A laser scanner sits above the plastic nose of a patrol robot. This piece carries it, takes its heat away and holds the nose's roof down. z is measured from the top of the aluminium frame plate, on the scanner's axis.

- Scanner: 78 mm diameter, 650 g, 9 W, underside at z 61, four M4 threads on a 30 mm radius, leads within 7 mm of the axis.
- Frame plate: four M4 threads at (±36, ±36) and a 24 mm cable hole.
- Nose roof: z 0 to 3, with an 80 mm opening and four 5.5 mm holes over the plate's threads. On it lies a foam ring, 80 × 116 × 5 mm, to be squeezed to 3.5, which takes about 450 N.
- A loose plastic cover with a 79 mm bore slides over from above; one M4 screw holds it at z 20.
- Outdoors, rain. 150 needed yearly.

Heat and sealing both ask for metal that stands directly on the frame plate, so this is a hollow post turned from 6061 bar.

The wall is 4.3 mm, about 1000 mm² of aluminium. Over 61 mm, 9 W raise the scanner's seat by 9 × 0.061/(167 × 0.001) = 3.3 K. The outside is 78.6 mm, which passes the roof's opening and fits the cover's bore.

A brim of 116 mm, 5 mm thick, has its underside at z 6.5. The post seats on the plate before the screws can crush the foam further, so the foam is squeezed by 1.5 mm, give or take the error of the roof's thickness. The screws stand 11.6 mm outside the post's wall, though, and hard tightening would bend the brim. 1.5 N m is enough: it pulls with about 1.5/(0.2 × 0.004) = 1900 N on each screw, and the foam asks for 113 N. At the post's wall that pull is spread over about 32 mm of the brim and stresses it with 1900 × 11.6/(32 × 5²/6) = 165 MPa; 6061-T6 yields at 240 MPa. Those screws pass through the brim in 4.5 mm holes, under bonded washers that keep the rain out.

The top is a 5 mm roof with a 24 mm hole for the leads. The scanner is bedded on it in heat-conducting sealant, so that no rain runs in there. The 70 mm bore leaves room to drive the scanner's four screws from below. An M4 thread in the wall takes the cover's screw. It opens into the bore, so that screw has a nylon patch, which seals the thread against rain.

CAD program (CadQuery, mm):

```python
"""Lidar post. z = 0 is the top of the nose's roof, 3 above the frame plate."""

import cadquery as cq

WALL = 3  # thickness of the nose's roof and of the cover's sleeve
NOSE_Z = 527
POST_HOLES = [(x, y) for x in (-36, 36) for y in (-36, 36)]  # of the lidar's post
CABLE_WAY = 24
PAD_SET = 3.5
CLEAR = {2.5: 2.9, 3: 3.4, 4: 4.5, 5: 5.5, 6: 6.6, 8: 9}  # clearance holes
LIDAR_Z = (585, 680)
LIDAR_SCREWS = (4, 30, 0)
POST_D, POST_BORE, POST_BRIM, POST_T, PEDESTAL_SCREW_Z = 78.6, 70, 116, 5, 17  # the post leads the lidar's heat into the frame plate


def level(z):
    """A horizontal workplane at that height."""
    return cq.Workplane("XY", origin=(0, 0, z))


POST_TOP = LIDAR_Z[0] - NOSE_Z

r, brim = POST_D / 2, PAD_SET + POST_T
count, screw_r, start = LIDAR_SCREWS

flange = level(PAD_SET).circle(POST_BRIM / 2).extrude(POST_T).edges("%CIRCLE").chamfer(0.5)
post = (
    level(-WALL).circle(r).extrude(WALL + POST_TOP)
    .edges("%CIRCLE").chamfer(0.5)
    .union(flange)
    .cut(level(-WALL).circle(POST_BORE / 2).extrude(WALL + POST_TOP - POST_T))
    .faces("<Z").edges(cq.selectors.RadiusNthSelector(0)).chamfer(0.3)
    .cut(level(POST_TOP).circle(CABLE_WAY / 2).extrude(-POST_T))
    .cut(level(brim).pushPoints(POST_HOLES).circle(CLEAR[4] / 2).extrude(-POST_T))
    .cut(level(POST_TOP).polarArray(screw_r, start, 360, count).circle(CLEAR[4] / 2).extrude(-POST_T))
    .cut(cq.Workplane("XZ", origin=(0, r + 0.2 + WALL, PEDESTAL_SCREW_Z)).circle(4 / 2).extrude(10))
)

result = post
```
